I need the side member of a short welded box arm between a hedge cutter's leg and its drive frame. There are two in each arm, 400 a year.

Datum is the leg's front face and the arm's mid-height. The arm's top and bottom plates are 46 mm apart, and their edges lie 5 mm inside the arm's outer side faces. On one side, though, they flare out to the leg with an 80 mm radius: there the edges are 5 mm inside only from 80 mm out, and 1.7 mm inside at 57.2 mm. The frame's rear wall is 145.2 mm out. A flat lug on the frame overlaps the outside of the arm from 57.2 mm outward. It is clamped on by four M10 bolts, 73.2 and 127.2 mm out and 11.5 mm above and below the middle. A spanner only reaches them from outside. On the side without the flare, a 1.5 mm steel shim fills the gap between lug and arm.

Each side carries 4 kN along the arm, reversing 12 times a second, and 5.5 kN when the bar hits something. The joint must hold by grip and not slip.

Since nothing can be reached inside the box, the bolts have to screw into this piece. That sets the thickness: 12.7 mm plate gives M10 threads 1.27 diameters of engagement, with no loose nuts.

It is S355, cut 46 mm high to fit between the top and bottom plates, and 143.2 mm long, which stops 2 mm short of the frame's wall. The outer face stands 5 mm proud of the plates' edges. The welds lie in that step, and the lug or its shim bears on a flat face. On the flared side the step narrows to 1.7 mm at the lug's end, where a full bead would hold the lug off. There the welds must be ground flush with the outer face from 55 to 80 mm out, before the lug goes on.

Across two threads, (46 - 20) × 12.7 = 330 mm² is left, so a 5.5 kN knock gives 17 MPa.

Outlines are laser cut. The threads are drilled and tapped in a jig after the arm is welded, so welding shrinkage doesn't shift them against the lug's holes. The gripped face is kept free of paint, which would creep and let the bolts relax.

CAD program (CadQuery, mm):

```python
"""Arm side. Under the lug it stands proud of the plates, and it is tapped for the lug's bolts.

x runs outward along the arm, with the leg's front face at x = -535.2; y = 0 is the arm's mid-height."""

import cadquery as cq

T13 = 12.7
SADDLE_BACK = -390
ARM_HIGH = 46
ARM_END = SADDLE_BACK - 2
ARM_BOLTS = [(x, z) for x in (-408, -462) for z in (-11.5, 11.5)]
POST_X = -595
LEG = (101.6, 254)
LEG_X = 9
LEG_FRONT = LEG_X + LEG[0] / 2

ARM_ROOT = POST_X + LEG_FRONT

result = (
    cq.Workplane("XY")
    .moveTo((ARM_ROOT + ARM_END) / 2, 0)
    .rect(ARM_END - ARM_ROOT, ARM_HIGH)
    .pushPoints(ARM_BOLTS)
    .circle(10 / 2)
    .extrude(T13)
)
```
